Hold a small servo motor lengthwise inside a robot's forearm. The datum is the motor's mounting face and shaft axis; x runs forward, away from the motor, y left and z up.

- Motor: 60 mm square, 1.2 kg, peak torque 3.8 N m; 50 mm spigot 3 high; four M5 screws on a 70 mm circle, put in from the motor's side.
- Shaft coupling: 20 mm across, from x 16 to 46.
- Forearm: two ledges in the plane y -12.5 that look to the right and start at x 10, with M5 threads at x 18, z 38.5 and -23.5.
- The bay is open to the right for fitting; its walls are at z -30.5 and 45.5.
- Two leads, 5.6 and 4 mm, with their plugs already on, pass at y 11.5, z 37 in a grommet for a 12 mm hole.
- 1,500 a year.

Motor face and ledges stand at right angles, so the bracket is an angle. The loads are small, and what matters is that both faces are square to each other. It is milled from a 6061 block of 60 × 72 × 26 mm.

The plate is 8 mm thick. It has a 50 mm seat for the spigot, a 22 mm hole for the shaft and four M5 threads right through. Its 72 mm height leaves 2 mm to each wall of the bay.

A rib 9 mm thick runs forward from the plate and lies on the ledges, and two 5.5 mm holes take its screws from the open side. It passes the coupling with 2.5 mm of air, and just clears the threads on its outer side.

The leads' 12 mm hole has a 6 mm slot to the upper edge. They can be laid in sideways, in a grommet slit along one side, so their plugs need not pass through.

The model, in CadQuery:

```python
"""Bracket for the motor of J6, the robot's sixth axis.

Here z runs forward from the motor's face, x to the left and y up; the shaft's axis stands at x -49.5, y -7.5.
"""

import cadquery as cq

LEAD_IN = 0.5
CLEAR = {5: 5.5}
GROMMET_D = 12
PILOT_DEPTH = 3  # height of the motor's spigot
MOTOR_PLATE = 8
BAY_HALF = 38
J6_MOTOR_X, J6_MOTOR_AT, BRACKET_Y, BRACKET_SCREWS = 338, (-49.5, -7.5), -62, [(356, -31), (356, 31)]
SMALL_MOTOR = {"size": 60, "pilot": 50, "pcd": 70, "screw": 5}

BRACKET_HALF = BAY_HALF - 2
BRACKET_RIB = 9
BRACKET_HEIGHT = 26
BRACKET_CABLE_HOLE = (-38, 29.5)

# plate and rib
bracket = (
    cq.Workplane("XY", origin=(J6_MOTOR_AT[0], 0, 0))
    .rect(SMALL_MOTOR["size"], 2 * BRACKET_HALF)
    .extrude(MOTOR_PLATE)
)
rib = (
    cq.Workplane("XY", origin=(BRACKET_Y - BRACKET_RIB / 2, 0, MOTOR_PLATE))
    .rect(BRACKET_RIB, 2 * BRACKET_HALF)
    .extrude(BRACKET_HEIGHT - MOTOR_PLATE)
)
bracket = bracket.union(rib)

motor_face = cq.Workplane("XY", origin=(*J6_MOTOR_AT, 0))

# motor pilot, an H7 bore with a lead-in
pilot = motor_face.circle(SMALL_MOTOR["pilot"] / 2).extrude(PILOT_DEPTH + 0.5)
bracket = bracket.cut(pilot).faces("<Z").edges("%CIRCLE").chamfer(LEAD_IN)

# shaft hole
bracket = bracket.cut(motor_face.circle(22 / 2).extrude(MOTOR_PLATE))

# motor screws
motor_screws = (
    motor_face.polarArray(SMALL_MOTOR["pcd"] / 2, 45, 360, 4)
    .circle(SMALL_MOTOR["screw"] / 2)
    .extrude(MOTOR_PLATE)
)
bracket = bracket.cut(motor_screws)

# cable hole
cable_face = cq.Workplane("XY", origin=(*BRACKET_CABLE_HOLE, 0))
bracket = bracket.cut(cable_face.circle(GROMMET_D / 2).extrude(MOTOR_PLATE))

# slot to lay the leads in
bracket = bracket.cut(cable_face.center(0, 5).rect(6, 16).extrude(MOTOR_PLATE))

# screw holes
screw_holes = (
    cq.Workplane("YZ", origin=(BRACKET_Y - BRACKET_RIB, 0, 0))
    .pushPoints([(z, x - J6_MOTOR_X) for x, z in BRACKET_SCREWS])
    .circle(CLEAR[5] / 2)
    .extrude(BRACKET_RIB)
)
bracket = bracket.cut(screw_holes)

result = bracket
```
